- Clean-water tank of a floor scrubber, and the body that carries its other units; 2,000 a year.
- At least 50 L of detergent solution, up to 60 °C.
- Points are (x from nose, y from centre, z from floor), mm.
- M8 threads underneath: drive frame (625/765, ±55, 262); skirt (260/520, ±192, 218); rollers (123, ±198, 247).
- M8 threads at the rear: handle (952/988, ±150, 815) and (970, ±150, 700); pedal (940, 30/66, 299/395); electrics (821, ±145, 292).
- Dirty-water tank, 460 N full, rests at z 555. M6 threads: hinge (500/600/700, 246, 536), strap (891, 100, 480).
- Two 28 kg batteries, together 330 x 346 x 235, lifted out upwards.
- Two upright motors, 104 across at x 385 and 145 across at x 400.
- Fill plug 76 across, in the nose. Outlet (358, 142, 218). Level tube (925, -150, 190) and (1020, -150, 650).

The tank must hold water and take bolts on every side, so it is one hollow HDPE body, rotationally moulded with a 5 mm wall. At 2,000 a year that avoids a costly injection tool and any welded seam.

The batteries stand in an open well, 417 x 360 mm, with its floor at z 292. That leaves 7 mm at each side and room behind them for the electrics. An open shaft, 164 x 224 mm, runs into its front end and takes both motors. Below, a tunnel with its roof at z 262 takes the drive frame. The 30 mm between roof and well floor leaves a 20 mm passage inside, so powder and water can reach it.

As drawn, the well and shaft have upright walls with no draft. HDPE shrinks onto the mould's core there, so the tank would grip it and could not be drawn off cleanly. Before the mould is made, their side and front walls must lean out by at least 1° towards the top, which is 5 mm over the well's depth of 263 mm. The tunnel, and the gap at the rear where the handle bolts on, have parallel side walls 300 mm apart, which would grip the mould in the same way. Each of these walls must spread by at least 1° too: the tunnel's towards the floor, the gap's towards the rear. If the gap's walls are turned about x 970, 1° shifts the handle's threads by only 0.3 mm.

Water fills what is left: more than 30 L ahead of the shaft, with the flanks and rear corners bringing it well past 50 L.

A groove stiffens the flat underside at the front. The 11 mm holes take sealed M8 rivet nuts, and the 9 mm ones M6. The fill opening is 77 mm across.

The model, in CadQuery:

```python
"""Solution tank."""

import math
import cadquery as cq

WALL = 5
EDGE = 9  # least outside radius that the powder fills
FAN = cq.Vector(775, 0, 30)  # both tanks share one skin, whose sections fan out from here
SKIN = [  # angle, crown, (radius, half width) of top corner, shoulder root, shoulder nose and flank crease, corner blend
    (10, 711, (680, 215), (630, 217), (600, 219), (497, 218), 34),
    (17, 735, (703, 227), (652, 229), (622, 231), (488, 224), 34),
    (24, 769, (738, 238), (686, 240), (656, 242), (482, 230), 34),
    (31, 805, (775, 240), (724, 241), (694, 245), (477, 237), 34),
    (38, 835, (813, 224), (733, 229), (700, 246), (474, 242), 31),
    (45, 860, (845, 201), (721, 214), (693, 246), (472, 245), 27),
    (52, 879, (865, 182), (711, 208), (687, 246), (470, 246), 24),
    (60, 895, (878, 175), (709, 207), (683, 246), (470, 246), 24),
    (70, 899, (882, 174), (709, 207), (685, 246), (471, 246), 24),
    (80, 900, (882, 174), (714, 207), (698, 246), (474, 246), 24),
    (90, 901, (884, 174), (722, 207), (711, 246), (482, 246), 24),
    (100, 902, (887, 174), (736, 207), (724, 243), (493, 246), 24),
    (110, 905, (891, 174), (754, 204), (744, 238), (508, 246), 24),
    (120, 911, (897, 174), (766, 200), (755, 233), (530, 246), 24),
    (132, 918, (904, 174), (769, 198), (757, 230), (547, 244), 24),
    (146, 918, (904, 174), (769, 198), (757, 230), (547, 241), 24),
    (162, 918, (904, 174), (769, 198), (757, 230), (547, 241), 24)]
STEP, KEEL = 11, (60, 208)
SCOOP_AT, SCOOP_R, SCOOP_LEAN, SCOOP_BLEND = (657, 0, 328), 562, 33, (14, 12)  # the sunk field that runs up the nose
SCOOP = [(-35, -280, 32), (35, -280, 32), (74, -20, 500), (112, 304, 22), (-112, 304, 22), (-74, -20, 500)]
BELLY = 218
DECK = 555
TOWER = 855
SEAM_X = 908
TUNNEL, BAY_X, BAY_Y, SILL, WELL_Z = 262, 940, 150, 480, 292  # underside, rear bay and battery well
SIDE = [(0, BELLY, 20), (600, BELLY, 200), (748, 235, 90), (912, 90, 22), (970, 180, 200), (1050, 430, 300), (1088, 560, 14), (1110, 578, 20),
        (1152, 690, 20), (1130, 722, 14), (1124, 836, 20), (1060, TOWER, 60), (SEAM_X, TOWER, 14), (SEAM_X, DECK, 12), (298, DECK, 12), (272, 705, 40), (205, 786, 20), (0, 786, 20)]
BAY = [(400, 0, 20), (400, TUNNEL, 20), (BAY_X, TUNNEL, 12), (BAY_X, SILL, 12), (800, SILL, 20), (800, 950, 20), (1300, 950, 20), (1300, 0, 20)]
HIGH_ROLLER = (123, 198)
ROLLER_ROOF = 247
ROLLER_ROOM = 42
WELL = (455, 872, 180)
SHAFT = (326, 490, 112)
FLANK = 246
FILL_D = 77
NUT_HOLE = {6: 9, 8: 11}
TAIL_HOLE = 16
BOSS_HOLE = 22
UP = (0, 0, 1)
DOWN = (0, 0, -1)
OUT = (0, 1, 0)
BACK = (1, 0, 0)
SIDES = (-1, 1)


def forward(angle):
    """The way to the nose, tilted up by an angle."""
    return cq.Vector(-math.cos(math.radians(angle)), 0, math.sin(math.radians(angle)))


def pair(x, y, z, way):
    """Places for two screws, one on each side, with the line along which their holes are drilled."""
    return [((x, s * y, z), way) for s in SIDES]


FRAME_NUTS = [*pair(625, 55, TUNNEL, DOWN), *pair(765, 55, TUNNEL, DOWN)]
SKIRT_NUTS = [*pair(260, 192, BELLY, DOWN), *pair(520, 192, BELLY, DOWN)]
HIGH_NUTS = pair(*HIGH_ROLLER, ROLLER_ROOF, DOWN)
PEDAL_NUTS = [((BAY_X, y, z), BACK) for y in (30, 66) for z in (299, 395)]
TOWER_NUTS, LOW_TOWER_NUTS = [*pair(952, BAY_Y, 815, OUT), *pair(988, BAY_Y, 815, OUT)], pair(970, BAY_Y, 700, OUT)
WELL_NUTS = pair(799 + 22, 145, WELL_Z, UP)
HINGE_NUTS = [((600 + x, FLANK, DECK - 19), OUT) for x in (-100, 0, 100)]
STAY_NUT = ((885 + 6, 100, SILL), UP)
OUTLET, SIGHT = ((358, 142, BELLY), DOWN), [((x, -BAY_Y, z), OUT) for x, z in ((925, 190), (1020, 650))]
COVER = (cq.Vector(SCOOP_AT) + forward(90 - 53) * SCOOP_R, forward(90 - 53))
SOLUTION_HOLES = [  # sites, diameter, depth
    ([*SKIRT_NUTS, *HIGH_NUTS, *PEDAL_NUTS, *TOWER_NUTS, *LOW_TOWER_NUTS, *WELL_NUTS, *FRAME_NUTS], NUT_HOLE[8], 8),
    ([*HINGE_NUTS, STAY_NUT], NUT_HOLE[6], 8),
    (SIGHT, TAIL_HOLE, 10), ([OUTLET], BOSS_HOLE, 10), ([COVER], FILL_D, 12)]


def outline(work, rows, grow=0):
    """Draws an outline from rows of (x, y, corner radius), grown all round."""
    points = [cq.Vector(x, y, 0) for x, y, _ in rows]
    for i, (_, _, r) in enumerate(rows):
        p = points[i]
        u = (points[i - 1] - p).normalized()
        v = (points[(i + 1) % len(points)] - p).normalized()
        half = u.getAngle(v) / 2
        start, end = p + u * (r / math.tan(half)), p + v * (r / math.tan(half))
        middle = p + (u + v).normalized() * (r / math.sin(half) - r)
        work = work.lineTo(start.x, start.y) if i else work.moveTo(start.x, start.y)
        work = work.threePointArc((middle.x, middle.y), (end.x, end.y))
    work = work.close()
    return work.offset2D(grow) if grow else work


def both(rows):
    """Half a plan, and its mirror image."""
    return [*rows, *[(x, -y, r) for x, y, r in rows[::-1]]]


def sharp(part, where=lambda p: True):
    """The edges at which two faces meet at an angle, out of those whose middle is in the right place."""
    solid = part.val()
    edges = []
    for e in solid.Edges():
        if e.Length() <= 0.01:
            continue
        middle = e.positionAt(0.5)
        if not where(middle):
            continue
        f = e.ancestors(solid, "Face").Faces()
        if len(f) == 2 and math.degrees(f[0].normalAt(middle).getAngle(f[1].normalAt(middle))) > 12:
            edges.append(e)
    return edges


def rounded(part, radius, where=lambda p: True):
    """Rounds the sharp edges of a part."""
    return part.newObject(sharp(part, where)).fillet(radius)


def prism(plane, rows, low, high, grow=0, radius=0):
    """An outline drawn out from low to high, its ends rounded, and all of it grown."""
    work = cq.Workplane(plane).workplane(offset=low - grow)
    part = outline(work, rows, grow).extrude(high - low + 2 * grow)
    return rounded(part, radius + grow) if radius else part


def box(x0, x1, half, radius):
    return both([(x0, -half, radius), (x1, -half, radius)])


def bead(x, half, z, grow):
    """A groove that stiffens a flat underside"""
    return prism("XY", box(x - 32, x + 32, half, 30), z - 60, z + 9, grow, 28)


def skin_corners(k):
    angle, crown, top, root, nose, crease, _ = SKIN[min(max(k, 0), len(SKIN) - 1)]
    way = forward(angle)
    return [FAN + way * r + cq.Vector(0, y, 0) for r, y in ((crown, 0), top, root, nose, crease, (crease[0] - STEP, crease[1] - STEP), KEEL)]


def flip(p):
    return cq.Vector(p.x, -p.y, p.z)


def skin_section(k, w):
    """One section of the skin with its corners blended, w inside the outer face."""
    points, before, after = skin_corners(k), skin_corners(k - 1), skin_corners(k + 1)
    normal = (points[0] - FAN).cross(cq.Vector(0, 1, 0)).normalized()
    legs = [(b - a).normalized() for a, b in zip([flip(points[1]), *points], points)]
    for i in range(6):
        sides = [leg.cross(normal) for leg in legs[i:i + 2]]
        slants = [side.dot(leg.cross(after[i] - before[i]).normalized()) for side, leg in zip(sides, legs[i:])]
        points[i] = points[i] + (sides[0] * (1 / slants[0]) + sides[1] * (1 / slants[1])) * (w / (1 + sides[0].dot(sides[1])))
    keel = points[6] = points[6] - cq.Vector(0, w, 0)
    ledge, step = (points[3] - points[2]).Length, (points[5] - points[4]).Length
    blends = (50, SKIN[k][6] - 0.85 * w, ledge * (0.18 + 0.018 * w), ledge * (0.42 - 0.018 * w), step * (0.45 - 0.027 * w), step * (0.2 + 0.027 * w))
    ways = [(b - a).normalized() for a, b in zip([flip(points[1]), *points], points)]
    poles = [[p - u * t, p - u * (t * 0.45), p + v * (t * 0.45), p + v * t] for p, u, v, t in zip(points, ways, ways[1:], blends)]
    ring = [*poles[1:], *[[flip(p) for p in c[::-1]] for c in poles[:0:-1]]]
    edges = [cq.Edge.makeBezier([ring[-1][3], poles[0][0], poles[0][3], ring[0][0]]), cq.Edge.makeBezier(ring[0])]
    for i in range(1, len(ring)):
        run = [ring[i - 1][3], *[keel, flip(keel)] * (i == 5), ring[i][0]]
        edges += [cq.Edge.makeLine(a, b) for a, b in zip(run, run[1:])]
        edges.append(cq.Edge.makeBezier(ring[i]))
    return cq.Wire.assembleEdges(edges)


def skin(w):
    facing = cq.Plane(SCOOP_AT, (0, -1, 0), forward(SCOOP_LEAN))
    drum = cq.Workplane("XZ", origin=SCOOP_AT).workplane(offset=-200).circle(SCOOP_R - w).extrude(400)
    scoop = (
        prism(facing, SCOOP, 400, 650, w)
        .cut(drum)
        .faces(cq.NearestToPointSelector(SCOOP_AT))
        .edges()
        .fillet(SCOOP_BLEND[0] + w)
    )
    loft = cq.Solid.makeLoft([skin_section(k, w) for k in range(len(SKIN))])
    body = cq.Workplane(obj=loft).cut(cq.Workplane(obj=scoop.val().transformGeometry(cq.Matrix())))
    return rounded(body, SCOOP_BLEND[1] - w, lambda p: p.z > 300 and p.x < 500)


def solution_tank(w):
    """The tank as a solid: its outside at w = 0, its inside at w = WALL."""
    body = (
        prism("XZ", SIDE, -300, 300, -w)
        .cut(prism("XZ", BAY, -BAY_Y, BAY_Y, w, 6))
        .cut(prism("XY", box(*WELL, 10), WELL_Z, 600, w, 6))  # battery well
        .cut(prism("XY", box(*SHAFT, 22), 100, 590, w, 6))  # shaft for the motors
    )
    x, y = HIGH_ROLLER[0] + ROLLER_ROOM, HIGH_ROLLER[1] - ROLLER_ROOM
    for s in SIDES:
        body = body.cut(prism("XY", [(x, s * y, 40), (x, s * 270, 10), (50, s * 270, 10), (50, s * y, 10)], 150, ROLLER_ROOF, w, 4))
    body = rounded(body, 11 - w, lambda p: abs(p.y) < 280)
    body = rounded(body.intersect(skin(w)), EDGE - w)

    # the bead's rim lies in the flat belly
    rim = cq.selectors.BoxSelector((165, -130, BELLY + w - 1), (245, 130, BELLY + w + 1))
    return body.cut(bead(205, 120, BELLY, w)).edges(rim).fillet(25 - w)


def drill(at, way, d, depth):
    """A cylinder that reaches to the same depth on both sides of a place."""
    way = cq.Vector(way)
    return cq.Solid.makeCylinder(d / 2, 2 * depth, cq.Vector(at) - way * depth, way)


drills = [drill(at, way, d, depth) for sites, d, depth in SOLUTION_HOLES for at, way in sites]

result = solution_tank(0).cut(solution_tank(WALL)).cut(cq.Workplane().newObject(drills))
```
